The rear bracket closes the back of a servo motor's frame, holds the rear shaft bearing in a steel sleeve and carries the encoder and its cover. With the frame's rear face as datum and rearward positive, the frame, a cross 98 mm wide and 100 mm high with side arms 62 mm high and an upright 66 mm wide, offers an 84 mm bore, M4 threads at ±28.5 by ±44.5 and a 3 mm dowel at 43 across, 26.5 up; the sleeve, 44.08 mm outside, runs from -8 to 5.5; the encoder's foot, 69.98 mm across, sits at 8 with three M3 screws on a 63 mm circle at 0, 115 and 245°; the cover, bored 76 mm, sits at 5.5 with four M3 screws on 91 mm at 30, 150, 210 and 330°; a 20 mm coupling turns in the middle, and the winding's wire ends come to -11.6. The bearing brings 498 N across at -2 and a wave spring, 33 mm inside and 39 mm outside, 90 N rearward, at up to 96 °C, for 10,000 motors a year.

Spigots on both sides, a boss and ribs would mean much cutting from solid, and at 10,000 a year a die pays. I cast it in A380 with 0.5 mm of stock and turn only the seats.

The plate between frame and cover is 5.5 mm thick. The floor that carries the encoder is 5 mm, enough for the M3 threads. The boss is 51 mm outside and leaves 3.5 mm round the sleeve. Pressing the sleeve in stretches that wall by up to about 0.05 mm, roughly 80 MPa, which A380 stands. Six ribs of 3 mm tie the boss to the floor.

The sleeve stops against a shoulder, where the bore drops to 32 mm. That shoulder also backs the spring, and the hole lets the coupling through. The front spigot (83.99 mm) and the cover spigot (75.94 mm) each have an O-ring groove. The cover screws lie outside both rings, so their through holes do not leak.

CAD program (FreeCAD, mm):

```python
"""Rear bracket."""

import math
import FreeCAD as App
import Part
from FreeCAD import Vector

FLANGE = 100
COVER_AT = 107.5
REAR_AT = 102
TOP_W, SIDE_H, NOTCH_R, RIB_R = 66, 62, 9, 2
SIDE_W = 98
CLEARANCE = {3: 3.4, 4: 4.5, 5: 5.3}
BRACKET_SCREWS = [(x, y) for y in (44.5, -44.5) for x in (28.5, -28.5)]
DOWEL_HOLE = 3.2
BRACKET_DOWEL = (43, 26.5)
STOCK = 0.5
LEAD, SPIGOT_PLAY, COVER_PLAY = 0.5, 0.01, 0.06  # lead-in chamfer; off the brackets' spigots; off the cover's
GLAND_W = 2
GLAND_DEPTH = 1.15
REAR_BEARING_AT = 94
LINER_D = 44
LINER_L = 13.5
REAR_T = COVER_AT - REAR_AT
REAR_SPIGOT_D, REAR_SPIGOT_L, REAR_GLAND_Z = 84, 4.5, -3.2
REAR_BOSS_D, REAR_FLOOR_Z, REAR_HOLE, RIB_W = 51, 3, 32, 3
COVER_SPIGOT_D, COVER_SPIGOT_L, COVER_GLAND_Z = 76, 5, 7
LINER_Z = REAR_BEARING_AT - REAR_AT
ENCODER_AT = 110
ENCODER_D = 70
ENCODER_SCREW_PCD, ENCODER_SCREW_ANGLES = 63, (0, 115, 245)  # uneven, so that it fits one way
COVER_DRAFT = 1.5
COVER_SCREW_PCD = 91
COVER_SCREW_ANGLES = (30, 150, 210, 330)


def polar(radius, angle):
    return radius * math.cos(math.radians(angle)), radius * math.sin(math.radians(angle))


def on_circle(diameter, angles):
    return [polar(diameter / 2, angle) for angle in angles]


def turned(profile):
    """The solid of a turned profile, given as diameters and heights, about Z."""
    points = [Vector(d / 2, 0, z) for d, z in profile]
    return Part.Face(Part.makePolygon(points + points[:1])).revolve(Vector(0, 0, 0), Vector(0, 0, 1), 360)


def outline(corners, z=0):
    """A right-angled polygon with its corners rounded, lying at height z."""
    points = [Vector(x, y, z) for x, y, _ in corners]
    arcs = []
    for i, (_, _, r) in enumerate(corners):
        corner = points[i]
        before = (points[i - 1] - corner).normalize()
        after = (points[(i + 1) % len(points)] - corner).normalize()
        middle = corner + (before + after) * (r * (1 - math.sqrt(0.5)))
        arcs.append((corner + before * r, middle, corner + after * r))
    edges = []
    for i, (start, middle, end) in enumerate(arcs):
        edges.append(Part.Arc(start, middle, end).toShape())
        edges.append(Part.LineSegment(end, arcs[(i + 1) % len(arcs)][0]).toShape())
    return Part.Wire(edges)


def four_ways(quarter):
    """A whole outline from its first quadrant, listed anticlockwise."""
    half = quarter + [(-x, y, r) for x, y, r in reversed(quarter)]
    return half + [(-x, -y, r) for x, y, r in half]


def inside_corners(casting):
    """The inside corners of the pockets between boss, ribs and spigot."""
    edges = []
    for edge in casting.Edges:
        ends = edge.Vertexes
        in_pocket = all(REAR_BOSS_D / 2 < math.hypot(v.X, v.Y) < REAR_SPIGOT_D / 2
                        and abs(v.Z) < REAR_FLOOR_Z + 0.01 for v in ends)
        seam = all(abs(v.Y) < 1e-3 for v in ends)
        rib_edge = edge.CenterOfMass.z < 0.1 - REAR_FLOOR_Z and edge.Length > RIB_W
        if in_pocket and not seam and not rib_edge:
            edges.append(edge)
    return edges


def gland(diameter, z):
    """The O-ring groove in a spigot, from z on."""
    root = diameter - 2 * GLAND_DEPTH
    return [(diameter + 2, z), (root, z), (root, z + GLAND_W), (diameter + 2, z + GLAND_W)]


def cross(inset=0):
    """The outline that frame and brackets share, drawn in by the inset."""
    side, notch_y = SIDE_W / 2 - inset, SIDE_H / 2 - inset
    notch_x, top = TOP_W / 2 - inset, FLANGE / 2 - inset
    return four_ways([(side, notch_y, RIB_R - inset), (notch_x, notch_y, NOTCH_R + inset), (notch_x, top, RIB_R - inset)])


def rib_section(inset, z):
    middle = (REAR_BOSS_D + REAR_SPIGOT_D - 7) / 4
    x, y = 15 / 2 - inset, RIB_W / 2 - inset
    return Part.makePolygon([Vector(middle + i * x, j * y, z) for i, j in ((-1, -1), (1, -1), (1, 1), (-1, 1), (-1, -1))])


REAR_SPIGOT, COVER_SPIGOT = REAR_SPIGOT_D - SPIGOT_PLAY, COVER_SPIGOT_D - COVER_PLAY
LINER_END_Z, REGISTER_Z, COVER_SPIGOT_END = LINER_Z + LINER_L, ENCODER_AT - REAR_AT, REAR_T + COVER_SPIGOT_L
REAR_SPIGOT_PROFILE = [(REAR_SPIGOT_D - 9, -REAR_SPIGOT_L), (REAR_SPIGOT - 2 * LEAD, -REAR_SPIGOT_L), (REAR_SPIGOT, LEAD - REAR_SPIGOT_L), (REAR_SPIGOT, 0), (FLANGE + 22, 0)]
LINER_SEAT_PROFILE = [(REAR_BOSS_D + 2, LINER_Z), (LINER_D + 2 * LEAD, LINER_Z), (LINER_D, LINER_Z + LEAD), (LINER_D, LINER_END_Z), (REAR_HOLE, LINER_END_Z), (REAR_HOLE, REGISTER_Z + 1)]
COVER_SPIGOT_PROFILE = [(ENCODER_D - 2, COVER_SPIGOT_END), (COVER_SPIGOT - 2 * LEAD, COVER_SPIGOT_END), (COVER_SPIGOT, COVER_SPIGOT_END - LEAD), (COVER_SPIGOT, REAR_T), (FLANGE + 22, REAR_T)]
REGISTER_PROFILE = [(ENCODER_D + 2 * LEAD, COVER_SPIGOT_END), (ENCODER_D, COVER_SPIGOT_END - LEAD), (ENCODER_D, REGISTER_Z), (REAR_HOLE - 2, REGISTER_Z)]


def cast_rear_bracket():
    # The die casting: a plate that closes the frame's grooves, with a spigot on each side and a ribbed bearing boss
    ring_end, boss_end, back = -REAR_SPIGOT_L - STOCK, LINER_Z - STOCK, COVER_SPIGOT_END + STOCK
    height = REAR_T + 2 * STOCK
    inset = height * math.tan(math.radians(COVER_DRAFT))
    casting = Part.makeLoft([outline(cross(), -STOCK), outline(cross(inset), height - STOCK)], True, True)
    casting = casting.fuse(turned([(0, ring_end), (REAR_SPIGOT_D + 1, ring_end), (REAR_SPIGOT_D + 1.4, 0), (0, 0)]))
    casting = casting.fuse(turned([(0, REAR_T), (COVER_SPIGOT_D + 1.4, REAR_T), (COVER_SPIGOT_D + 1, back), (ENCODER_D - 1, back), (ENCODER_D - 1.3, REGISTER_Z + STOCK), (0, REGISTER_Z + STOCK)]))
    casting = casting.cut(turned([(0, ring_end), (REAR_SPIGOT_D - 7, ring_end), (REAR_SPIGOT_D - 7.7, 1), (REAR_SPIGOT_D - 12, REAR_FLOOR_Z), (0, REAR_FLOOR_Z)]))
    casting = casting.fuse(turned([(0, boss_end), (REAR_BOSS_D, boss_end), (REAR_BOSS_D + 1, REAR_FLOOR_Z - 1), (REAR_BOSS_D + 3, REAR_FLOOR_Z), (0, REAR_FLOOR_Z)]))
    rib = Part.makeLoft([rib_section(0, REAR_FLOOR_Z), rib_section(6 * math.tan(math.radians(3)), REAR_FLOOR_Z - 6)], True, True)
    casting = casting.fuse([rib.rotated(Vector(0, 0, 0), Vector(0, 0, 1), angle) for angle in range(30, 390, 60)])
    casting = casting.cut(turned([(0, boss_end), (LINER_D - 1, boss_end), (LINER_D - 1.8, LINER_END_Z - STOCK), (REAR_HOLE - 1, LINER_END_Z - STOCK),
                                  (REAR_HOLE - 1.4, REGISTER_Z + STOCK), (0, REGISTER_Z + STOCK)]))
    casting = casting.removeSplitter()
    return casting.makeFillet(0.8, inside_corners(casting))


ahead, behind = LINER_Z - 1, COVER_SPIGOT_END + 1
bracket = cast_rear_bracket()
bracket = bracket.cut(turned([(REAR_SPIGOT_PROFILE[0][0], ahead), *REAR_SPIGOT_PROFILE, (FLANGE + 22, ahead)]))
bracket = bracket.cut(turned([(0, ahead), (REAR_BOSS_D + 2, ahead), *LINER_SEAT_PROFILE, (0, REGISTER_Z + 1)]))
bracket = bracket.cut(turned([(0, behind), (0, REGISTER_Z), *REGISTER_PROFILE[-2::-1], *COVER_SPIGOT_PROFILE[1:], (FLANGE + 22, behind)]))
bracket = bracket.cut(turned(gland(REAR_SPIGOT, REAR_GLAND_Z)))
bracket = bracket.cut(turned(gland(COVER_SPIGOT, COVER_GLAND_Z)))

holes = [Part.makeCylinder(CLEARANCE[4] / 2, REAR_T, Vector(x, y, 0)) for x, y in BRACKET_SCREWS]
holes.append(Part.makeCylinder(DOWEL_HOLE / 2, REAR_T, Vector(*BRACKET_DOWEL, 0)))
for x, y in on_circle(COVER_SCREW_PCD, COVER_SCREW_ANGLES):  # M3
    holes.append(Part.makeCylinder(3 / 2, REAR_T, Vector(x, y, 0)))
for x, y in on_circle(ENCODER_SCREW_PCD, ENCODER_SCREW_ANGLES):  # M3
    holes.append(Part.makeCylinder(3 / 2, REGISTER_Z, Vector(x, y, 0)))

result = bracket.cut(holes)
Part.show(result)
```
